A wooden batten, 25 mm square, stops goods from sliding off the back of a cargo vehicle, and a small upright at each end ties it to the tray's sloping floor of 1.2 mm steel sheet. Taking the floor point below the batten's M6 bolt as datum, the floor rises outward at 12°, the bolt runs fore and aft 34.4 mm up, and the batten's top is 47 mm up and shouldn't be overtopped; a 1.5 mm steel rib, 40 mm high and 100 mm long, stands ahead of the upright and 9 mm inboard of the bolt. In a hard start each end is pulled rearward with 750 N, outdoors, and 200 are needed a year.

The pull acts 34 mm above the floor and tries to fold the upright backward. A plate 40 mm wide and 5 mm thick has a section modulus of 167 mm³, so 750 N × 34.4 mm gives 155 MPa even if the rib did nothing. S235 allows that in the plate, and the rib lowers it. The 1.2 mm floor can't do without the rib, though: half the moment, 12.9 N·m, goes into the sheet on each side of the foot, and would bend even a strip 100 mm wide (24 mm³) at about 540 MPa. The rib spreads the moment along 100 mm of floor, so it must never be left off.

I cut it flat by laser and weld it to the floor and to the rib. The foot is sloped at 12°, so the plate stands upright without packing and the weld gap is even.

The top is level with the batten, and its two corners have 6 mm radii because hands and sacks pass there. One 6.6 mm hole takes the bolt, so a broken batten can be replaced with two spanners.

The part in CadQuery (millimetres):

```python
"""Batten bracket."""

import math
import cadquery as cq

SIDES = (-1, 1)  # left, right
CLEAR = {3: 3.4, 4: 4.5, 5: 5.5, 6: 6.6, 8: 9, 10: 11, 12: 13}  # clearance holes


def tan(a):
    return math.tan(math.radians(a))


PLATE = 5
HULL_W = 720
WALL_X = HULL_W / 2
WING_Z = 426
WING_ANGLE = 12
POST_W = 40
BATTEN_T = 25
BATTEN_Z = 470
BATTEN_BOLT_X = 405


def wing_z(x):
    """The upper face of a tray side's sloping wing."""
    return WING_Z + (x - WALL_X) * tan(WING_ANGLE)


STUB_FOOT = wing_z(BATTEN_BOLT_X)
STUB_TOP = BATTEN_Z + BATTEN_T / 2

half, top = POST_W / 2, STUB_TOP - STUB_FOOT
bracket = (
    cq.Workplane("XZ")
    .polyline([(s * half, s * half * tan(WING_ANGLE)) for s in SIDES] + [(half, top), (-half, top)])
    .close()
    .moveTo(0, BATTEN_Z - STUB_FOOT)
    .circle(CLEAR[6] / 2)
    .extrude(PLATE / 2, both=True)
    .edges("|Y")
    .edges(">Z")
    .fillet(6)
)

result = bracket
```
